Datum: a robot's elbow axis, which runs along y; x forward along the forearm, z up.

- Encloses the motor and the cable plugs behind the elbow housing, and swings with them.
- Housing: open at the rear, at x = −21. The opening's outside runs from y = −42 to 127 and z = −136 to 97, with 15 mm bevels.
- M5 threads in that face, 11 mm deep, at (y, z) = (115, 56), (40, 86) and (45, −124).
- Motor: along y at x = −88, z = −67, from y = 5 to 140. Its 80 mm square flange has corners cut by 7 mm. The housing's pad under it has the same outline and starts at y = −14.
- A gear block stands out of the housing between y = −42 and −14. It is drawn round two circles, radius 52 at (−99, 21) and 53 at the motor's axis. A flat of the housing, from y = −43 to −37 and z = −112 to 66, joins it to the rear face. The gear case lies outside, from y = −42.5; it hides the flat's upper edge, but not the lower.
- Loose plugs reach back to about x = −63. The motor's own cable rises above it to about z = 40.
- Chips, knocks. Sixty a year.

The cover should sweep as little room as possible when the elbow turns, so its back is round about the elbow axis. The motor flange's outermost corner lies 162 mm from that axis. With 3 mm of air and 3 mm of wall the radius becomes 168 mm. Toward the gear block the back tapers, and the corner of the motor's pad keeps 1 mm of air.

The motor ends at y = 140, beyond the housing's side at 127. Only there does the cover bulge out, to 154, which leaves 11 mm behind the motor. Elsewhere it narrows toward the rear.

Such a shell, with a bulge on one side and a cut-out for the gear block on the other, would need a mould with slides. For 60 a year I print it in PA12. At the back the cut-out follows the block with a 0.6 mm gap, and widens to a notch where the block comes through the round back. Its upper edge runs straight to the housing at z = 73.7. Its lower edge follows the block round to about x = −60 and then runs to the housing at z = −112.6, which leaves 0.6 mm under the housing's flat too. With that edge at −120.2 the cover could go back past the block after only 20 mm sideways, which free the end of the motor, but under the flat there would be a hole 8 mm high and at least 39 mm long, through which chips reach the motor and the plugs.

So the cover comes off sideways first, 30 mm straight toward +y, and only then to the rear; it goes on the other way round. The 30 mm bring the outside of its side wall from y = −42 to −12, 2 mm past the block's end at −14. The motor's pad and flange reach down only to z = −107, so they pass through the cut-out.

The three screws are reached from behind through 19 mm tubes with 10 mm bores. At the bottom 7 mm of plastic lie under each head, so an M5 × 16 screw has 9 mm of thread in the housing.

The model, in build123d:

```python
"""Motor cover."""

import math
from collections import namedtuple
from types import SimpleNamespace as Size
from build123d import *

Holes = namedtuple("Holes", "way level at d depth kind through head", defaults=("drill", False, None))
Stage = namedtuple("Stage", "module wheel pinion play")
Ring = namedtuple("Ring", "bore outside width")
Key = namedtuple("Key", "width height length sunk")


def polar(r, angle, about=(0, 0)):
    return about[0] + r * math.cos(math.radians(angle)), about[1] + r * math.sin(math.radians(angle))


def shaft_centres(axis, stages, angles):
    """Output, countershafts and motor of a spur train, each at its centre distance from the one before."""
    centres = [axis]
    for stage, angle in zip(stages, angles):
        centres.append(polar(stage.module * (stage.wheel + stage.pinion) / 2, angle, centres[-1]))
    return centres


def inset(circles, by):
    return [(a, b, r - by) for a, b, r in circles]


def clear(way, level, at, thread, depth, sunk=0):
    return Holes(way, level, at, CLEARANCE[thread], depth, "drill", True, (COUNTERBORE[thread], sunk) if sunk else None)


PITCH = {3: 0.5, 4: 0.7, 5: 0.8, 6: 1, 8: 1.25, 10: 1.5, 12: 1.75, 16: 2}
CLEARANCE = {3: 3.4, 4: 4.5, 5: 5.5, 6: 6.6, 8: 9, 10: 11, 12: 13.5, 16: 17.5}
COUNTERBORE = {3: 6.5, 4: 8, 5: 10, 6: 11, 8: 15, 10: 18, 12: 20, 16: 26}
SMALL_KEY = Key(3, 3, 6, 1.8)
MIDDLE_KEY = Key(6, 6, 10, 3.5)
LEAD_IN = 0.5
ELBOW_MOTOR = Size(name="Elbow motor", flange=80, side=78, plate=8, stator=85, brake=113, length=135, cap=70, pilot=70, circle=90, bolt=5, hole=5.5, screw=16, shaft=14, out=20, ring=72, seal=Ring(14, 24, 7), socket=(50, 45),
                   grams=(1900, 650, 550, 200), bought="AC servo motor 230 V 750 W 2.4 N m with 24 V power-off brake and resolver")
ELBOW = Size(name="Elbow", stages=[Stage(2, 84, 17, 0.1), Stage(1, 82, 17, 0.11), Stage(0.8, 80, 17, 0.12)], wheels=[(60, 78), (80, 94), (96, 104)],
             joint=58, floor=106, face=140, motor=ELBOW_MOTOR, pinion_hub=(24, 116, 136),
             ring=Ring(80, 165, 22), ring_at=36, ring_seat=169, inner_circle=97, outer_circle=148, bolts=10, bolt=5, wheel_screw=45, ring_screw=25, link_circle=76, link_bolt=8,  # RU124
             seal=Ring(110, 130, 12), spigot=60, bore=44, sleeve_seal=Ring(50, 62, 7), sleeve_floor=82,
             shafts=[Size(low=5902, high=6001, collar=19, seat=18, neck=15, key=MIDDLE_KEY), Size(low=698, high=638, collar=11, seat=10, neck=9.5, key=SMALL_KEY)])
CENTRES_3 = shaft_centres((0, 0), ELBOW.stages, (168, 279, 275))
BOX = Size(rear=-21, front=128, face=140, y=(-42, 127), under=-136, tops=[(-21, 97), (45, 95), (128, 82)], bevel=15, wall=6,
           bolts=[(-30, -108), (115, -108), (115, 56), (45, 70)], screws=[(115, 56), (40, 86), (45, -124)], pads=[(94, 36), (34, 36), (60, -16)],
           dowels=[(85, 74), (-34, -85)])
GEAR_BLOCK = [(*CENTRES_3[1], 52), (*CENTRES_3[3], 53)]
MOTOR_COVER = Size(r=168, wall=3, waist=70, slope=0.55, bulge=(-113, -16), end=154)
COVER_NOTCH = Size(halves=[(44, -60), (11, -17)], corner=8, depth=20)  # half width and y; a square edge where the gear block comes through the cover's wall
CUT, KEEP = Mode.SUBTRACT, Mode.INTERSECT
PLANES = {"X": Plane.YZ, "Y": Plane.XZ, "Z": Plane.XY}
WAYS = {sign + axis: Vector(*[float(sign + "1") * (axis == a) for a in "XYZ"]) for sign in "+-" for axis in "XYZ"}


def level(axis, at):
    return PLANES[axis].offset(-at if axis == "Y" else at)


def seat(way, at=0, pair=(0, 0)):
    """A place at that level and pair, with its z along `way`."""
    plane = level(way[1], at)
    return Plane(plane.from_local_coords(tuple(pair)), x_dir=plane.x_dir, z_dir=WAYS[way]).location


def discs(d, *at):
    with BuildSketch() as sketch:
        with Locations(*[tuple(p) for p in at or [(0, 0)]]):
            Circle(d / 2)
    return sketch.sketch


def outline(points, corner=0):
    area = sum(a[0] * b[1] - a[1] * b[0] for a, b in zip(points, [*points[1:], points[0]]))
    with BuildSketch() as sketch:
        Polygon(*(points if area > 0 else points[::-1]), align=None)
        if corner:
            fillet(sketch.vertices(), corner)
    return sketch.sketch


def octagon(a0, a1, b0, b1, bevel):
    return outline([(a0 + bevel, b0), (a1 - bevel, b0), (a1, b0 + bevel), (a1, b1 - bevel), (a1 - bevel, b1), (a0 + bevel, b1), (a0, b1 - bevel), (a0, b0 + bevel)])


def hull(circles):
    """The taut outline round circles (a, b, radius), listed anticlockwise."""
    turns = [math.degrees(math.atan2(q[1] - p[1], q[0] - p[0]) - math.acos((p[2] - q[2]) / math.dist(p[:2], q[:2]))) for p, q in zip(circles, [*circles[1:], circles[0]])]
    with BuildSketch() as sketch:
        with BuildLine():
            for k, (*centre, r) in enumerate(circles):
                *following, next_r = circles[(k + 1) % len(circles)]
                sweep = (turns[k] - turns[k - 1]) % 360
                ThreePointArc(*[polar(r, turns[k - 1] + sweep * part, centre) for part in (0, 0.5, 1)])
                Line(polar(r, turns[k], centre), polar(next_r, turns[k], following))
        make_face()
    return sketch.sketch


def prism(sketch, axis, start, end, mode=Mode.ADD):
    extrude(level(axis, min(start, end)) * sketch, abs(end - start), dir=WAYS["+" + axis], mode=mode)


def lofted(axis, sections, mode=Mode.ADD, ruled=True):
    loft([(level(axis, at) * sketch).face() for at, sketch in sections], ruled=ruled, mode=mode)


def revolved(profile, axis="Z", pair=(0, 0), mode=Mode.ADD):
    """Turns (radius, height) about the axis that passes through the pair."""
    place = seat("+" + axis, 0, pair)
    revolve(place * (Plane.XZ * outline(profile)), Axis(place.position, WAYS["+" + axis]), mode=mode)


def every(holes):
    """Each Holes in a list of them."""
    if isinstance(holes, Holes):
        return [holes]
    return [h for part in holes for h in every(part)]


def pilot_drill(holes):
    """Diameter and depth of the drill that goes before a tap or reamer."""
    if holes.kind == "tap":
        return round(holes.d - PITCH[holes.d] + 0.01, 1), holes.depth + 2 * PITCH[holes.d]
    return (holes.d - 0.2, holes.depth + 1) if holes.kind == "ream" else (holes.d, holes.depth)


def hole_profile(holes):
    r, (pilot, deep) = holes.d / 2, pilot_drill(holes)
    if holes.head:
        mouth = [(holes.head[0] / 2, 0), (holes.head[0] / 2, -holes.head[1]), (r, -holes.head[1])]
    else:
        mouth = [(r + LEAD_IN, 0), (r, -LEAD_IN)] if holes.kind == "seat" else [(r, 0)]
    if holes.through or holes.kind in ("seat", "room"):
        return [(0, 0), *mouth, (r, -holes.depth), (0, -holes.depth)]
    run_out = [(pilot / 2, -holes.depth), (pilot / 2, -deep)] if pilot < holes.d else []
    return [(0, 0), *mouth, (r, -holes.depth), *run_out, (0, -deep - pilot / 2 * math.tan(math.radians(20)))]


def drill(table):
    for holes in every(table):
        tool = Solid.revolve((Plane.XZ * outline(hole_profile(holes))).face(), 360, Axis.Z)
        with Locations(*[seat(holes.way, holes.level, pair) for pair in holes.at]):
            add(tool, mode=CUT)


def box_section(top, wall=0):
    return octagon(BOX.y[0] + wall, BOX.y[1] - wall, BOX.under + wall, top - wall, BOX.bevel - 0.6 * wall)


def motor_cover_body(wall):
    cover, front, far = MOTOR_COVER, BOX.rear + wall, -MOTOR_COVER.r - 5
    with BuildPart() as body:
        prism(box_section(BOX.tops[0][1], wall), "X", far, front)
        prism(outline([(-40, 138 - 1.13 * wall), (far, 138), (far, cover.waist - 6 - 1.13 * wall)]), "Z", -150, 110, CUT)
        corner = BOX.y[1] + BOX.tops[0][1] - BOX.bevel - 1.5 * wall
        lofted("X", [(x, outline([(reach, 0), (300, 0), (300, 300), (reach - 300, 300)])) for x, reach in ((BOX.rear - 2, corner + 1), (far, corner + cover.slope * (far - BOX.rear)))], CUT)
        bulge = [(front, 50), (front, BOX.y[1] - wall), (-24 - wall / 2, BOX.y[1] - wall), (-54 - wall / 2, cover.end - wall), (far, cover.end - wall), (far, 50)]
        prism(outline(bulge), "Z", cover.bulge[0] + wall, cover.bulge[1] - wall)
        revolved([(0, -45), (cover.r - 9 - wall, -45), (cover.r - wall, -5), (cover.r - wall, 160), (0, 160)], "Y", mode=KEEP)
    return body.part


MOTOR_COVER_HOLES = clear("-X", -MOTOR_COVER.r, BOX.screws, 5, MOTOR_COVER.r + BOX.rear, MOTOR_COVER.r + BOX.rear - 7)

with BuildPart() as room:
    add(motor_cover_body(MOTOR_COVER.wall))
    prism(discs(19, *BOX.screws), "X", -MOTOR_COVER.r, 0, CUT)
with BuildPart() as cover:
    add(motor_cover_body(0))
    add(room.part, mode=CUT)
    # The lower edge stays 0.6 under the housing's flat, so the cover comes off 30 toward +y before it goes back
    prism(hull(inset(GEAR_BLOCK, -0.6)) + outline([(-98, 73.7), (-88, -112.6), (0, -112.6), (0, 73.7)]), "Y", BOX.y[0] - 1, -13.5, CUT)
    outward, halves = Vector(CENTRES_3[3][0], 0, CENTRES_3[3][1]).normalized(), COVER_NOTCH.halves
    notch = outline([(y, half) for half, y in halves] + [(y, -half) for half, y in halves[::-1]], COVER_NOTCH.corner)
    extrude(Plane(outward * MOTOR_COVER.r, x_dir=WAYS["+Y"], z_dir=outward) * notch, -COVER_NOTCH.depth, mode=CUT)
    drill(MOTOR_COVER_HOLES)

result = cover.part
```
